Between the two side members of a small tracked chassis, something must keep the trough square when the machine turns on the spot and its tracks scrub sideways. There are two such places, so 40 pieces a year.

- Side members: inner faces 206 mm apart.
- Bottom plate: top face at height 126. All heights are above ground.
- At one place a 20 mm plate lies overhead with its underside at 315. It must stay free.
- At the other place a bundle of hoses runs lengthwise through the piece. It is 87 wide and 57 high, reaches from 40 mm on one side of the middle to 48 on the other, and has its top at 284.
- Sideways load: 6 kN between top and bottom of the trough, on each piece.
- Wet and dirty; no access after assembly.

The piece has to be a frame rather than a wall, since the hoses go through it. I cut it from 8 mm S355 plate by laser, stand it on the bottom plate and weld it to both side members.

It is 206 wide and 179 high, which ends it at 305, 10 mm under the plate overhead. The window is 140 x 115 with 15 mm corners, so that the frame has no notch there. It leaves the bundle at least 22 mm at each side and 6 mm above. But the laser leaves the window's edges sharp, and a hose that shakes or sags would chafe on them where nobody can reach it. So the piece with the hoses gets a rubber edge trim for 8 mm plate all round the window, fitted after painting and before the hoses go in. At most 3 mm thick inside the window, it leaves the bundle at least 19 mm at each side and 3 mm above.

What remains beside the window is a 33 mm leg on each side. The rail below the window is 49 mm deep and holds the legs' feet; the one above is only 15 mm deep, so I don't count on it to hold their tops. With 6 kN shared by two legs, each then bends at its foot with 3,000 × 115 = 345,000 N mm. Over a section modulus of 8 × 33² / 6 = 1,450 mm³ that is 238 MPa, against a yield point of 355 MPa, even before the welded side members help.

The part in CadQuery (millimetres):

```python
"""Cross plate."""

import cadquery as cq

GIRDER_X = 103
BELLY_Z = 118
BELLY_T = 8
SADDLE_T = 20
DECK_Z = 335

bottom, top = BELLY_Z + BELLY_T, DECK_Z - SADDLE_T - 10

plate = (
    cq.Workplane("XZ", origin=(0, 0, (bottom + top) / 2))
    .rect(2 * GIRDER_X, top - bottom)
    .extrude(BELLY_T)
)

# hose way; where hoses pass, a rubber trim covers its edges
hose_way = (
    cq.Workplane("XZ", origin=(0, 0, (175 + 290) / 2))
    .rect(2 * 70, 290 - 175)
    .extrude(BELLY_T)
    .edges("|Y")
    .fillet(15)
)

result = plate.cut(hose_way)
```
